A small gearbox has two upright output shafts, each with one of these gears; 200,000 are needed a year.

Heights are from the gear's underside.

1. One gear is driven by a 22-tooth pinion of module 0.5 at 20 mm centres, whose teeth span 0 to 3.6. It drives its twin on the other shaft, at 29 mm.
2. Above 3.6, a wheel on the pinion's axis passes 5.5 mm from the driven gear's axis.
3. Each shaft has a 2.2 mm square through the gear's whole height.
4. The cover, from 7.5 to 9.3, has a 5.65 mm bore. The gear steadies the shaft there.
5. A belt pulley on the same square rests on the gear at 9.5.
6. One gear rests on a fixed ring of 12.4 inside and about 18 outside diameter, the other on a 5 mm shaft collar. The ring's top is 0.15 mm below the heights' zero, and the collar can sink as far, so either gear can run 0.15 mm low.
7. Torque: 66 mN m at motor stall. Speed: 295 rpm. Greased and closed.

The twin at 29 mm centres fixes 58 teeth. What remains is to make gear, journal and pulley seat one piece. PA6 is tough, runs well in grease and moulds to this shape at once.

The toothed rim is 3 mm high, so it passes 0.6 mm under the neighbour's wheel. Above it a 7 mm hub clears that wheel by 2 mm. From 7.35 to 9.5 the hub shrinks to a 5.5 mm journal, which turns in the cover and stands 0.2 mm above it. With the gear 0.15 mm low, only 0.05 mm is left under the pulley, and moulding tolerances can use that up, so the pulley may rub. Before the parts are made, the cover's top must be sunk by 0.2 mm round each shaft's bore, 17 mm across, to clear the pulley's 6.4 mm foot and also its 16.4 mm flange, which starts only 0.1 mm higher. With the gear low, that leaves 0.25 mm under the foot and 0.35 mm under the flange.

The web is thinned to 1.8 mm between 15 and 24.5 mm diameter to even out the walls. The full-height middle of 15 mm rests on the fixed ring on one shaft and on the collar on the other, so one mould serves both.

The 2.3 mm square hole slips on by hand. At stall the tooth force is 66 / 14.5 = 4.6 N. The square's flats see about 3 × 66 / (2.2² × 9.5) = 4 MPa.

CAD program (CadQuery, mm):

```python
"""Output gear. It slips on its shaft's square; its hub runs in the cover and carries the pulley."""

from math import acos, cos, degrees, pi, radians, sin, tan
import cadquery as cq

RIB_DRAFT = 0.6
RUN = 0.2
LEAD_IN = 0.3
BEARING_D = 14
MODULE, PRESSURE_ANGLE, BACKLASH, GEAR_W = 0.5, 20, 0.1, 3
OUTPUT_TEETH = 58
LOW_Z = 43
COVER_Z = 50.5
COVER_T = 1.8
END_PLAY = 0.15
SQUARE = 2.2
SQUARE_PLAY = 0.1
JOURNAL_D = 5.5
PULLEY_Z = COVER_Z + COVER_T + RUN


def polar(r, angle):
    return r * cos(radians(angle)), r * sin(radians(angle))


def turned(points):
    """A profile of radii and heights, revolved about z."""
    return cq.Workplane("XZ").polyline(points).close().revolve(360, (0, 0), (0, 1))


def boss(d, z0, z1, angle=RIB_DRAFT):
    return turned([(0, z0), (d / 2, z0), (d / 2 - abs(z1 - z0) * tan(radians(angle)), z1), (0, z1)])


def gear_outline(teeth, module=MODULE):
    pitch, alpha = module * teeth / 2, radians(PRESSURE_ANGLE)
    base, root, tip = pitch * cos(alpha), pitch - 1.25 * module, pitch + 0.95 * module
    involute = lambda a: tan(a) - a
    half = lambda r: degrees((pi * module / 2 - BACKLASH / 2) / (2 * pitch) + involute(alpha) - involute(acos(min(base / r, 1))))
    foot, step = max(base, root), 360 / teeth
    outline = cq.Workplane("XY").moveTo(*polar(root, -half(root)))
    for k in range(teeth):
        a = k * step
        if k:
            outline = outline.lineTo(*polar(root, a - half(root)))
        if foot > root:
            outline = outline.lineTo(*polar(foot, a - half(foot)))
        outline = (
            outline.threePointArc(polar(pitch, a - half(pitch)), polar(tip, a - half(tip)))
            .lineTo(*polar(tip, a + half(tip)))
            .threePointArc(polar(pitch, a + half(pitch)), polar(foot, a + half(foot)))
        )
        if foot > root:
            outline = outline.lineTo(*polar(root, a + half(root)))
    return outline.close()


def square_hole(mouth, far):
    across = SQUARE + SQUARE_PLAY
    hole = cq.Workplane("XY", origin=(0, 0, mouth)).rect(across, across).extrude(far - mouth)
    lead_in = (
        cq.Workplane("XY", origin=(0, 0, mouth))
        .rect(across + 2 * LEAD_IN, across + 2 * LEAD_IN)
        .extrude(LEAD_IN, taper=45)
    )
    return hole.union(lead_in)


GEAR_STACK = COVER_Z - END_PLAY - LOW_Z


def toothed_wheel(teeth, hub_d):
    """A spur wheel from z = 0, its web thinned between rim and hub."""
    wheel = gear_outline(teeth).extrude(GEAR_W)
    for z in (0, GEAR_W - 0.6):
        wheel = wheel.cut(
            cq.Workplane("XY", origin=(0, 0, z))
            .circle((MODULE * teeth - 4.5) / 2)
            .circle(hub_d / 2)
            .extrude(0.6)
        )
    return wheel


r, top = JOURNAL_D / 2, PULLEY_Z - LOW_Z
gear = (
    toothed_wheel(OUTPUT_TEETH, BEARING_D + 1)
    .union(boss(7, GEAR_W, GEAR_STACK))
    .union(turned([(0, GEAR_STACK), (r, GEAR_STACK), (r, top - 0.2), (r - 0.2, top), (0, top)]))
    .cut(square_hole(0, top))
)

result = gear
```
